Please design the piece that joins a rover wheel's sheet-metal dish to its drive shaft. The datum is the shaft's output face; distances run toward the rover.

The shaft ends in a 34.96 mm pilot. Its face has eight M4 threads, 10.5 deep, and three projecting 3 mm dowels, all on a 24 mm circle. The dowels stand at 90°, 225° and 315°, with the threads midway between the 45° steps. They are m6, and their holes in the shaft have a position tolerance of 0.015. A washer 2 mm thick lies under the screw heads, and the screws are 16 long.

The fixed drive housing surrounds the shaft. Its nose starts at 4.5 with 54 mm diameter and reaches 58 mm at 9.5. Nothing may touch it, yet gravel should not get in easily.

The dish is 2 mm sheet with a 78.4 mm centre hole. Its rover-side face lies at 17, and it has eight M3 clearance holes on an 89 mm circle.

Peak torque is 45 N·m, with 308 N of thrust at the tyre. Wheels must be interchangeable. Quantity: 6 a year.

The hub is a cup that reaches back over the drive housing, because the dish sits 17 mm behind the shaft's face. It is turned from 6061-T6 and black anodised.

The cup's 60 mm bore leaves 1 mm round the 58 mm housing: a narrow path for gravel, with no rubbing. Its end wall is 6 mm thick at the screws, so a 16 mm screw under the 2 mm washer gets 8 mm of thread in the shaft. A 35 mm recess, 3 deep, centres the hub on the pilot.

The dish slips over a 78 mm barrel and bears on a 97 mm flange, 6 thick, which holds the M3 threads. At peak torque each of these screws carries 45 / 0.0445 / 8 = 126 N.

The dowel holes are reamed 3.05, with a position tolerance of 0.015 from the face and recess. So every hub goes onto every shaft: the largest dowel is 3.008 and the tolerances of hub and shaft add 0.030, so a hole needs 3.038, and one of 3.03 can be 0.008 too small. The holes are plugged while the hub is anodised, as a coat of 0.015 would narrow them to 3.035. Register and flange are turned in one chucking, and the flange then centres the hub on the mill.

The model, in OpenSCAD:

```openscad
// Hub. z runs toward the rover from the wheel's centre; the shaft's output face, from which the brief measures, lies at z = -44.

$fn = 96;
eps = 0.01;

SCREW_CLEAR = 4.5;
LEAD_IN = 0.5;
DOWEL_SLIP = 0.05;  // the hub's dowel holes are reamed so much over the ISO 2338 m6 dowels that are pressed into the shaft: 0.008 for m6, 0.030 for the position of both pieces' holes, 0.012 to spare; plugged for anodising
COLLAR = 35;
OUTPUT_PCD = 24;
PIN = 3;
BARREL_D = 58;
RECESS = 3;
WHEEL_SHAFT_Y = -44;
DISH_T = 2;
DISH_FLOOR_Z = -29;
HUB_D = 78;
HUB_END_D = 50;
HUB_END_Z = -50;
HUB_PCD = 89;
HUB_FLANGE_Z = DISH_FLOOR_Z + DISH_T;
HUB_FLANGE_D = 97;
HUB_FLANGE_T = 6;
DISH_SCREW_HOLE = 3;

// Corners [r, z] of a turned section; a third number is a chamfer there.
HUB = [
    [0, HUB_END_Z],
    [HUB_END_D / 2, HUB_END_Z],
    [HUB_D / 2, DISH_FLOOR_Z - 4],
    [HUB_D / 2, HUB_FLANGE_Z],
    [HUB_FLANGE_D / 2, HUB_FLANGE_Z, LEAD_IN],
    [HUB_FLANGE_D / 2, HUB_FLANGE_Z + HUB_FLANGE_T, LEAD_IN],
    [BARREL_D / 2 + 1, HUB_FLANGE_Z + HUB_FLANGE_T, LEAD_IN],
    [BARREL_D / 2 + 1, WHEEL_SHAFT_Y + 9],
    [27.5, WHEEL_SHAFT_Y + RECESS],
    [COLLAR / 2, WHEEL_SHAFT_Y + RECESS, 0.3],
    [COLLAR / 2, WHEEL_SHAFT_Y],
    [0, WHEEL_SHAFT_Y]
];

function xy(p) = [p[0], p[1]];

function toward(a, b, distance) = a + (b - a) * distance / norm(b - a);

function chamfered(points) = let (n = len(points)) [
    for (i = [0 : n - 1])
        let (
            here = points[i],
            before = xy(points[(i + n - 1) % n]),
            after = xy(points[(i + 1) % n])
        )
        each (len(here) > 2
            ? [toward(xy(here), before, here[2]), toward(xy(here), after, here[2])]
            : [here])
];

// Through holes on a pitch circle, from z up through the given thickness.
module holes(angles, pcd, z, d, thickness) {
    for (a = angles)
        rotate([0, 0, a])
            translate([pcd / 2, 0, z - eps])
                cylinder(d = d, h = thickness + 2 * eps);
}

module output_screws() {
    holes([for (k = [0 : 7]) 22.5 + 45 * k], OUTPUT_PCD, HUB_END_Z,
          SCREW_CLEAR, WHEEL_SHAFT_Y - HUB_END_Z);
}

// Three dowels between the screws, unevenly spaced, so that the driven piece goes on in one position only.
module output_pins() {
    holes([for (k = [0, 3, 5]) 90 + 45 * k], OUTPUT_PCD, HUB_END_Z,
          PIN + DOWEL_SLIP, WHEEL_SHAFT_Y - HUB_END_Z);
}

module dish_screws() {
    holes([for (k = [0 : 7]) 45 * k], HUB_PCD, HUB_FLANGE_Z,
          DISH_SCREW_HOLE, HUB_FLANGE_T);
}

module hub() {
    difference() {
        rotate_extrude($fn = 192)
            polygon(chamfered(HUB));
        output_screws();
        output_pins();
        dish_screws();
    }
}

hub();
```
